Two folding blades must be joined to a drone motor by this part. Six motors a machine make 1,200 a year.

Datum: the motor's axis and its flat top face, z = 0. That face is 28 mm across and has four M3 threads on a 22 mm circle. A round head, 13 mm in diameter and 2 mm high, stands in its middle and locates the propeller.

Each blade turns on a 5 mm shoulder bolt, 20 mm to either side of the axis. Its root is 6 mm thick with a radius of 9 mm, and lies between two 1 mm nylon washers. A flat plate closes the stack from above and takes part of the load. The blades must swing through 180°, from one side to the other, and stop there.

At 6,000 rpm each blade pulls outward with 1.3 kN. Balance matters.

The blades' pull decides the material and the ends. The base is 3 mm of 7075 and ends in a 6.5 mm radius round each 5.1 mm bolt hole. That leaves 2 × 3.95 × 3 = 24 mm² beside the hole. The blade pulls midway between the base and the upper plate, so each takes about half: 650 N give 27 MPa in the base. The hub must never run without that plate. The whole 1,300 N, 5.5 mm above the base's middle, would bend it with 7.2 N m; on a section 7.9 mm wide and 3 mm thick that is about 600 MPa, and 7075 yields near 500.

In the middle a block rises to z = 11. Its 8 mm above the base equals the blade and its two washers, so the upper plate clamps on the block and the blades stay free to turn. The block is hollowed to a 9.4 mm radius round each root, 0.4 mm clear. Its flanks stop the blades at both ends of their swing.

A 13.05 mm bore centres the hub on the motor's head, and four 3.4 mm holes pass the M3 screws. I mill everything but the underside in one set-up, which keeps bore and bolt holes true to each other for balance.

CAD program (build123d, mm):

```python
"""Propeller hub."""

import math
from build123d import *

PILOT_PLAY = 0.05
CLEAR = {2.5: 2.9, 3: 3.4, 4: 4.5}
M5_WASHER_T = 1
BELL_BOSS_D = 28
SHAFT_HEAD = (13, 2)
PROP_PCD = 22
BLADE_Y, BLADE_ROOT_R, BLADE_T = 20, 9, 6
BLADE_HOLE = 5.1
HUB_T = 3
HUB_END_R = 6.5
HUB_BLOCK_L = 23
HUB_H = HUB_T + BLADE_T + 2 * M5_WASHER_T
UP = (Align.CENTER, Align.CENTER, Align.MIN)
Z = Vector(0, 0, 1)


def polar(r, angle, across=0):
    a = math.radians(angle)
    return r * math.cos(a) - across * math.sin(a), r * math.sin(a) + across * math.cos(a)


def square(pcd):
    return [polar(pcd / 2, 45 + 90 * k) for k in range(4)]


def rod(at, along, d, length, mode=Mode.ADD):
    with Locations(Plane(at, z_dir=along)):
        Cylinder(d / 2, length, align=UP, mode=mode)


def drill(at, along, d, depth):
    rod(at, along, d, depth, Mode.SUBTRACT)


def hub_outline():
    with BuildSketch() as outline:
        with BuildLine():
            lean = math.degrees(math.asin((BELL_BOSS_D / 2 + 2 - HUB_END_R) / BLADE_Y))
            (bx, by), (ex, ey) = polar(BELL_BOSS_D / 2 + 2, lean), polar(HUB_END_R, lean)
            for s in (-1, 1):
                ThreePointArc((s * bx, -by), (s * (BELL_BOSS_D / 2 + 2), 0), (s * bx, by))
                ThreePointArc((-ex, s * (BLADE_Y + ey)), (0, s * (BLADE_Y + HUB_END_R)), (ex, s * (BLADE_Y + ey)))
                for t in (-1, 1):
                    Line((s * bx, t * by), (s * ex, t * (BLADE_Y + ey)))
        make_face()
        with Locations(square(PROP_PCD)):
            Circle(CLEAR[3] / 2, mode=Mode.SUBTRACT)
        with GridLocations(0, 2 * BLADE_Y, 1, 2):
            Circle(BLADE_HOLE / 2, mode=Mode.SUBTRACT)
    return outline.sketch


with BuildPart() as hub:
    extrude(hub_outline(), amount=HUB_T)
    with BuildSketch(Plane.XY.offset(HUB_T)):  # the block's flanks stop the blades
        RectangleRounded(HUB_BLOCK_L, 2 * (BLADE_Y - BLADE_ROOT_R), 1)
        with GridLocations(0, 2 * BLADE_Y, 1, 2):
            Circle(BLADE_ROOT_R + 0.4, mode=Mode.SUBTRACT)
        with Locations(square(PROP_PCD)):
            Circle(CLEAR[3] / 2, mode=Mode.SUBTRACT)
    extrude(amount=HUB_H - HUB_T)
    drill((0, 0, 0), Z, SHAFT_HEAD[0] + PILOT_PLAY, HUB_H)

result = hub.part
```
